Each front air chamber of a floating pool robot is an HDPE bell whose open mouth, 122 × 59 mm with 3 mm corners, faces down; its sides lean in by 0.6° above the mouth. A floor has to close it for good, yet let water in and out as a pump moves up to 0.3 l/min of air in or out near the top. When the robot climbs a wall nose up, its tail side, one of the long sides, is lowest, and water must still drain there. Inside and outside pressures are nearly equal. The floor must end flush with the mouth and take little of the air's room. 200,000 a year, in chlorinated water.

The joint decides the material: HDPE hardly takes glue but welds well to itself, so the floor is HDPE too.

A flat plate would offer only its edge to the weld. I make a shallow tray instead, with a 2 mm floor and a rim 6 mm high. The rim leans by the same 0.6° as the bell, to give the weld a broad face. But HDPE mouldings of this length vary by 0.1 mm or more on each side. With a rim of the mouth's own size, one 0.1 mm too wide jams before it enters the mouth, and one as much too narrow doesn't touch the face it should weld to. So the rim is nearly 0.2 mm larger than the mouth on each side, 122.3 × 59.3 mm at its foot, and a 0.5 mm chamfer round its upper outside edge leads it in; the thin walls give a little as a flat plate presses the floor in flush and holds it for the weld. The inside of the rim leans the other way, so the tray leaves a plain two-part mould.

One 6 mm hole is the vent. At 0.3 l/min, water passes it at 0.005 l/s over 28 mm², or 0.18 m/s, so it hardly resists the pump. It lies 23.5 mm from the middle toward the tail side, near the lowest point when the robot stands on a wall.

The model, in FreeCAD:

```python
"""Bow tank floor."""

import math
import FreeCAD as App
import Part
from FreeCAD import Vector

RIB_DRAFT = 0.6
BOW_TANK = (250, 63, 60.5)
CHAMBER_WALL = 2
CHAMBER_R = 5
PRESS = 0.17  # the rim's foot is larger than the bell's mouth by this on each side


def rect(w, h, r, z):
    """A rectangle with rounded corners, centred on the z axis at height z."""
    arcs = []
    for u, v, start in ((1, 1, 0), (-1, 1, 90), (-1, -1, 180), (1, -1, 270)):
        centre = Vector(u * (w / 2 - r), v * (h / 2 - r), z)
        angles = [math.radians(start + turn) for turn in (0, 45, 90)]
        arcs.append([centre + Vector(r * math.cos(a), r * math.sin(a), 0) for a in angles])
    edges = []
    for k, arc in enumerate(arcs):
        edges.append(Part.Arc(*arc).toShape())
        edges.append(Part.LineSegment(arc[2], arcs[(k + 1) % 4][0]).toShape())
    return Part.Wire(edges)


def lean(length, degrees):
    return abs(length) * math.tan(math.radians(degrees))


def pad(w, h, r, start, end, draft, grow):
    """The rectangle, offset outward by grow, from start to end; it narrows on the way by the draft, or widens if that is negative."""
    sections = []
    for z, g in ((start, grow), (end, grow - lean(end - start, draft))):
        sections.append(rect(w + 2 * g, h + 2 * g, r + g, z))
    return Part.makeLoft(sections, True, True)


BOW_CHAMBER = ((BOW_TANK[0] + CHAMBER_WALL) / 2, *BOW_TANK[1:])
size = BOW_CHAMBER

# welded in
floor = pad(*size[:2], CHAMBER_R, 0, 6, RIB_DRAFT, PRESS - CHAMBER_WALL)
floor = floor.cut(pad(*size[:2], CHAMBER_R, CHAMBER_WALL, 7, -RIB_DRAFT, -2 * CHAMBER_WALL))

rim = max(floor.Faces, key=lambda f: f.CenterOfMass.z)
floor = floor.makeChamfer(0.5, rim.OuterWire.Edges)  # leads the rim into the mouth

floor = floor.cut(Part.makeCylinder(3, 3, Vector(0, size[1] / 2 - 8, 0)))  # vent at the tail end, which is lowest on a wall

result = floor
Part.show(result)
```
